- This is the floor of a closed, water-cooled electrical cabinet. It must catch leaked water and lead it to one drain.
- Datum: x from the cabinet's middle, y back from its front face.
- It lies on a welded base, 2,950 x 1,000 mm outside. Cross bearers with 40 mm flanges are centred at x = ±120, ±471, ±782 and ±1,122 mm and run from y = 40 to 960 mm.
- The cabinet's 3 mm skins stand on the base, flush with its outside, and are welded to the floor's edge.
- The drain fits a 60 mm hole at x = 0, y = 185 mm.
- Loads: a reactor of about 255 kg over the bearers at ±120 mm, and 160 kg of capacitors on each side over the outer four. Six steel uprights carry the electrical panels, up to about 90 kg each. They are welded to the floor and to the roof frame, and stand between the bearers at x = ±375, ±577 and ±1,327 mm, y = 580 to 630 mm.
- 60 a year.

Since the skins stand on the base, the floor has to lie inside them: 2,944 x 994 mm. The reactor and the capacitors stand over the bearers, and no clear span between them exceeds 311 mm. The panels' uprights stand in between. Even if the roof frame took none of their load, 90 kg (883 N) in the middle of the widest span would bend a strip as wide as that span to 883 x 311 / 4 / (311 x 3² / 6) = 147 MPa, under the 235 MPa at which S235 yields. So 3 mm S235 is enough, and it matches the skins for welding.

The plate is laser cut flat. A seam round its edge alone would leave the middle free to lift and drum, so I add 12 mm holes for plug welds, four along each of the eight bearers at y = 120, 375, 625 and 880 mm. The welds fill them. The only hole that stays open is the 60 mm one for the drain. There are no bolt holes at all, because each would be a way out for water; equipment must be fixed to pieces welded on top.

CAD program (OpenSCAD, mm):

```openscad
// Floor plate. Origin in the middle of its underside: y = 0 lies 500 behind the cabinet's front face.

$fn = 96;

WIDTH = 2950;
DEPTH = 1000;
SKIN = 3;
BAY_X = 952;
MULLION_X = 471;
PLUG_WELD_D = 12;
PLUG_WELD_Y = [120, 375, 625, 880];  // floor to bearers
DRAIN_AT = [0, 185];
SEAL_HOLE = 60;
REACTOR_FOOT_X = 120;
SEAT_BEARER_X = 170;
BEARER_X = [REACTOR_FOOT_X, MULLION_X, BAY_X - SEAT_BEARER_X, BAY_X + SEAT_BEARER_X];  // on both sides
eps = 0.1;

module hole(d, at) {
    translate([at[0], at[1], -eps])
        cylinder(d = d, h = SKIN + 2 * eps);
}

difference() {
    translate([-WIDTH / 2 + SKIN, -DEPTH / 2 + SKIN, 0])
        cube([WIDTH - 2 * SKIN, DEPTH - 2 * SKIN, SKIN]);

    // filled by the plug welds; drawn as cut
    for (s = [-1, 1], x = BEARER_X, y = PLUG_WELD_Y)
        hole(PLUG_WELD_D, [s * x, y - DEPTH / 2]);

    hole(SEAL_HOLE, DRAIN_AT - [0, DEPTH / 2]);
}
```
